A sack gripper has two side plates that keep the sack from sliding off sideways while the robot swings. Each hangs from the gripper's frame on two brackets. Design the bracket: 1,200 a year.

Use y outward from the gripper's middle and z up from its top plate. The frame offers a flat vertical face, square to the side plate, with M10 threads at y 178, z −60 and −140. The side plate's outer face is at y 204.4 and its top edge at z −252. M6 screws come through it from the sack's side at z −265 and −293. Nothing may stand inside the plate where the sack rides.

A 28 mm shaft passes at y 220, z −128. About it swings a bar that comes no nearer than 183 mm to the shaft's axis. Rods stand up from the bar to 160 mm from that axis; the nearest passes 2.7 mm behind the plane of the frame's face. At full speed the sack leans on each bracket with 1.1 kN, outward. It can push as low as z −345, where the side plate begins to flare away from it.

The load lies in the plane of a flat plate, so one laser-cut piece of 12.7 mm 6061-T6 does the job without a bend. It is tumbled, drilled and tapped.

The upper part is 46 mm wide, from y 155 to 201, which passes the shaft with 5 mm to spare. Below the shaft the bracket steps outward to a 26 mm wide foot that starts at the side plate's outer face, so it stays clear of the sack. The foot ends at z −304, 176 mm from the shaft's axis at its outer corner, inside the swinging bar's path. The bar's rods pass 2.7 mm behind the foot, so nothing may stand out from its back.

The M6 threads run 16 mm into the foot's edge. The M10 screws pass through 11 mm holes. At the lower one, bending is 1,100 N × 205 mm on 4,420 mm³, or 51 MPa. It is worst across the upper M6 thread, which leaves the foot 880 mm³: 1,100 N × 80 mm makes 100 MPa there, against a yield of at least 240 MPa.

One such push does no harm, but it comes back with every swing. From 0 to 100 MPa is 50 MPa either side of the mean; the thread's notch about doubles that to 100 MPa, and even smooth 6061-T6 endures only some 97 MPa for good. So the foot as drawn can crack at this thread in time. It must grow outward from 26 to 36 mm, which leaves 1,680 mm³ and brings the 100 MPa down to 52. Its outer corner then lies 177 mm from the shaft's axis, still clear of the bar.

The part in FreeCAD (millimetres):

```python
"""Hanger."""

import math
import FreeCAD as App
import Part
from FreeCAD import Vector


def tan(angle):
    return math.tan(math.radians(angle))


T6 = 6.35
T13 = 12.7
PITCH = {3: 0.5, 4: 0.7, 5: 0.8, 6: 1, 8: 1.25, 10: 1.5, 12: 1.75, 16: 2, 18: 1, 20: 2.5}  # M18 is the fine thread of a proximity switch
CLEAR = {3: 3.4, 4: 4.5, 5: 5.5, 6: 6.6, 8: 9, 10: 11, 12: 13.5, 16: 17.5, 20: 22}
SIDE_Y = 198
SIDE_TOP = -252
HANGER_Y = 178
HANGER_WIDTH = 46
HANGER_FOOT = 26
HANGER = (-45, -304)
HANGER_SCREWS, SIDE_SCREWS = (-60, -140), (-265, -293)


def facing(origin, z):
    """A place whose z axis points the given way."""
    return App.Placement(Vector(*origin), App.Rotation(Vector(0, 0, 1), Vector(*z)))


def drilled(part, points, d):
    """The part with holes through it, along z."""
    return part.cut([Part.makeCylinder(d / 2, 1000, Vector(x, y, -500)) for x, y in points])


def blind_thread(d, depth):
    """A blind tapped hole below z = 0, with the tap drill's run-out and point."""
    core, bottom = (d - PITCH[d]) / 2, -depth - 3 * PITCH[d]
    outline = [(0, 0), (d / 2, 0), (d / 2, -depth), (core, -depth), (core, bottom), (0, bottom - core * tan(31))]
    wire = Part.makePolygon([Vector(r, 0, z) for r, z in outline + outline[:1]])
    return Part.Face(wire).revolve(Vector(0, 0, 0), Vector(0, 0, 1), 360)


inner, outer, face = HANGER_Y - HANGER_WIDTH / 2, HANGER_Y + HANGER_WIDTH / 2, SIDE_Y + T6
# y and z of the gripper are its x and y; its foot lies outside the side plate, clear of the sack
outline = [(inner, HANGER[0]), (inner, -175), (face, SIDE_TOP + 4), (face, HANGER[1]), (face + HANGER_FOOT, HANGER[1]),
           (face + HANGER_FOOT, -210), (outer, -165), (outer, HANGER[0])]
wire = Part.makePolygon([Vector(x, y, 0) for x, y in outline + outline[:1]])
hanger = Part.Face(wire).extrude(Vector(0, 0, T13))
hanger = hanger.makeFillet(4, [e for e in hanger.Edges if e.BoundBox.ZLength > T13 / 2])
hanger = drilled(hanger, [(HANGER_Y, z) for z in HANGER_SCREWS], CLEAR[10])
for z in SIDE_SCREWS:
    place = facing((face, z, T13 / 2), (-1, 0, 0))
    hanger = hanger.cut(blind_thread(6, 16).transformed(place.toMatrix()))

result = hanger
Part.show(result)
```
